This part joins the upper body of a standing figure to its two legs. The owner lowers it onto the legs and may take it off again each year.

Datum: the middle of its underside; y runs backward, z up.
- Legs: 10 mm tubes from below at x = ±56, y = 0, ending at z = 28. Each has a 4 mm spring button at z = 15, facing back, whose crown stands 7.6 mm from the tube's axis. It must press itself in as the tube enters, and a thumb must be able to release it.
- Spine: a 10 mm tube from above at x = y = 0, with its foot at z = 2. A 2.2 x 19 mm tapping screw crosses it from the front at z = 17.
- Costume hoop: 2 mm wire whose ends come up at x = ±11, y = 20, and take push-on caps at z = 10.

The spine brings in up to 2.8 N m, forward. A box hangs above z = 37. Indoors; 20,000 a year.

The spine's 2.8 N m reaches the legs as twist, 1.4 N m on each side. A flat 2 mm plate is weak in twist, so crossed ribs, 1.3 mm thick and up to z = 19, tie the spine's sleeve to both leg sleeves.

I mould it in PP, which is tough enough for yearly plugging. Each seat is 0.4 mm wider than the tube at its closed end, where four crush ribs centre the tube. As drawn, the ribs' 0.5° draft lets them grip a 10 mm tube over its last 2 mm only, and miss one under 9.96 mm. Near the mouth 0.4 mm of play is left, so the tube can lean about 0.7° each way. The ribs' draft must be halved to 0.25° before the mould is cut; that brings the lean down to about 0.35°. A tube under 9.96 mm still stays loose: one of 9.9 mm can then lean about 0.6°.

Below each leg seat a funnel, 16 mm wide at its mouth, finds the tube and presses the button in. A flat on the rear of the sleeve leaves the button about 1.3 mm proud for a thumb.

The screw runs through a 4.4 mm thick rib, clear at the front and with a pilot hole behind, and keys the spine against turning. Two small sleeves hold the hoop's ends and end at z = 10, where the caps bear.

Seats draw along z; side pins form the screw and button holes.

CAD program (CadQuery, mm):

```python
"""Hip connector. The legs plug in from below, the spine from above."""

import math
import cadquery as cq

SIDES = (-1, 1)
LEG_X = 56
WALL = 1.6
DRAFT = 1
PRESS = 0.08
WIRE_PLAY = 0.1  # of the hoop's wire in its seat; push-on caps hold it
LAND, SEAT_DRAFT = 2.5, 0.8  # the straight part of a moulded seat, and the draft of the rest
CRUSH_PLAY, CRUSH_W, CRUSH_RIBS = 0.4, 1.2, (45, 135, 225, 315)  # a pole's seat is this much too wide at its closed end, and ribs at these angles take up the play there
SCREW_PILOT = 1.8
SCREW_CLEAR = 2.4
POLE_D = 10
POLE_FOOT_Z = 1
BUTTON_Z = 14
BUTTON_HOLE = 4.2
PLATE = 2  # thickness of the plate, and of the wall that closes each pole's seat
SLEEVE_D = 14
WIRE_SLEEVE_D = 6.4
CROSS_RIB, CROSS_HEAD, CROSS_END = 4.4, -7.5, 12.5  # the rib that a cross screw runs through
HIP_Z, HIP_H, HIP_SCREW_Z = 509, 30, 526
FUNNEL_D, FUNNEL_L, FUNNEL_ANGLE = 16, 6, 30  # it finds the leg pole, and presses its button in
THUMB_FLAT_Y, THUMB_FLAT_Z = 6.4, 7  # a flat on each leg sleeve, over which the button stands 1.3 proud
TRUSS_W, TRUSS_H, TRUSS_RIB = 18, 19, 1.3  # crossed ribs between the hip's sleeves carry the spine's moment to the legs
LEG_L = HIP_Z + HIP_H - PLATE - POLE_FOOT_Z
HIP_BUTTON_Z = LEG_L + 2 * POLE_FOOT_Z - BUTTON_Z  # both ends of a leg pole are alike
HOOP_WIRE = 2
HOOP_ENDS = (11, 20)
WAIST_SEAT = 10


def pegs(places, d, z0, z1, draft):
    """Rounds along z that have the diameter d at z0."""
    end = d / 2 - (z1 - z0) * math.tan(math.radians(draft))
    return cq.Workplane().newObject([cq.Solid.makeCone(d / 2, end, z1 - z0, cq.Vector(x, y, z0)) for x, y in places])


def turned(points):
    """A body of revolution about z from (radius, z) corners."""
    return cq.Workplane("XZ").polyline(points).close().revolve(360, (0, 0), (0, 1))


def rib(a, b, t, z0, z1):
    """A rib from a to b that is t thick at its root z0."""
    length = math.dist(a, b)
    plane = cq.Plane((a[0], a[1], z0), (b[0] - a[0], b[1] - a[1], 0), (0, 0, 1))
    return cq.Workplane(plane).center(length / 2, 0).rect(length, t).extrude(z1 - z0, taper=DRAFT / 2)


def wire_seat(d, depth, lead=0.4):
    """A moulded bore up from z = 0: a lead-in, a drafted length, and a straight land of diameter d at the far end."""
    wide = d / 2 + 0.03 + (depth - LAND - lead) * math.tan(math.radians(SEAT_DRAFT))
    return turned([(0, 0), (wide + lead, 0), (wide, lead), (d / 2 + 0.03, depth - LAND - 0.1), (d / 2, depth - LAND), (d / 2, depth), (0, depth)])


def pole_seat(depth, d=POLE_D):
    """A seat, closed at z = 0 and open at the top, whose drafted crush ribs centre a pole at the closed end."""
    r, lean = (d - PRESS / 2) / 2, math.tan(math.radians(DRAFT / 2))
    ridge = (
        cq.Workplane("XZ")
        .polyline([(r + 1, depth - 0.5), (r + (depth - 2.5) * lean, depth - 2.5), (r - lean, -1), (r + 1, -1)])
        .close()
        .extrude(1, both=True)
        .intersect(rib((r - 1, 0), (r + 2, 0), CRUSH_W, -1, depth))
    )
    narrow = (d + CRUSH_PLAY) / 2
    wide = narrow + depth * math.tan(math.radians(SEAT_DRAFT))
    bore = turned([(0, depth), (wide + 0.4, depth), (wide, depth - 0.4), (narrow, 0), (0, 0)])
    for a in CRUSH_RIBS:
        bore = bore.cut(ridge.rotate((0, 0, 0), (0, 0, 1), a))
    return bore


HOOP_SEATS = [(s * HOOP_ENDS[0], HOOP_ENDS[1]) for s in SIDES]
LEG_SEATS = [(s * LEG_X, 0) for s in SIDES]

near, far, y = LEG_X / 4, 3 * LEG_X / 4, TRUSS_W / 2
truss = [((0, 0), (near, y)), ((near, y), (far, y)), ((near, y), (far, -y)), ((far, y), (LEG_X, 0))]
truss_ribs = [
    rib((u * a[0], v * a[1]), (u * b[0], v * b[1]), TRUSS_RIB, PLATE, TRUSS_H).val()
    for a, b in truss for u in SIDES for v in SIDES
]
truss_nodes = [(u * x, v * y) for x in (near, far) for u in SIDES for v in SIDES]

hoop_plate = (
    cq.Workplane("XY")
    .center(0, (HOOP_ENDS[1] + 5) / 2)
    .rect(2 * HOOP_ENDS[0] + 10, HOOP_ENDS[1] + 5)
    .extrude(PLATE)
    .edges("|Z")
    .fillet(4)
)
thumb_flats = (
    cq.Workplane("XY", origin=(0, 0, THUMB_FLAT_Z))
    .pushPoints([(x, (THUMB_FLAT_Y + POLE_D) / 2) for x, _ in LEG_SEATS])
    .rect(POLE_D, POLE_D - THUMB_FLAT_Y)
    .extrude(HIP_H - THUMB_FLAT_Z, taper=-DRAFT / 2)
)

hip = (
    cq.Workplane("XY")
    .slot2D(2 * LEG_X + TRUSS_W + 3, TRUSS_W + 3)
    .extrude(PLATE)
    .union(hoop_plate)
    .union(pegs([(0, 0), *LEG_SEATS], SLEEVE_D + 0.5, PLATE, HIP_H, DRAFT / 2))
    .union(pegs(LEG_SEATS, FUNNEL_D + WALL, PLATE, FUNNEL_L, FUNNEL_ANGLE))
    .cut(thumb_flats)
    .union(pegs(HOOP_SEATS, WIRE_SLEEVE_D, PLATE, WAIST_SEAT, DRAFT))
    .union(cq.Workplane().newObject(truss_ribs))
    .union(pegs(truss_nodes, 2 * TRUSS_RIB, PLATE, TRUSS_H, DRAFT / 2))
    .union(rib((0, CROSS_HEAD - 0.13), (0, CROSS_END), CROSS_RIB, PLATE, HIP_H - 6))
)

# seats of the legs, the hoop and the spine
spine_seat = pole_seat(HIP_H - PLATE)
leg_seat = spine_seat.rotate((0, 0, 0), (1, 0, 0), 180).translate((0, 0, HIP_H - PLATE))
hoop_seat = wire_seat(HOOP_WIRE + WIRE_PLAY, WAIST_SEAT)
for place in LEG_SEATS:
    hip = hip.cut(leg_seat.translate((*place, 0)))
hip = hip.cut(pegs(LEG_SEATS, FUNNEL_D, 0, FUNNEL_L, FUNNEL_ANGLE))
for place in HOOP_SEATS:
    hip = hip.cut(hoop_seat.translate((*place, 0)))
hip = hip.cut(spine_seat.translate((0, 0, PLATE)))

# cross screw and button holes
screw_plane = cq.Workplane("XZ", origin=(0, 0, HIP_SCREW_Z - HIP_Z))
button_plane = cq.Workplane("XZ", origin=(0, 0, HIP_BUTTON_Z - HIP_Z))
hip = (
    hip.cut(screw_plane.circle(SCREW_CLEAR / 2).extrude(1 - CROSS_HEAD, combine=False))
    .cut(screw_plane.circle(SCREW_PILOT / 2).extrude(-(CROSS_END + 1), combine=False))
    .cut(button_plane.pushPoints(LEG_SEATS).circle(BUTTON_HOLE / 2).extrude(-SLEEVE_D, combine=False))
)

result = hip
```
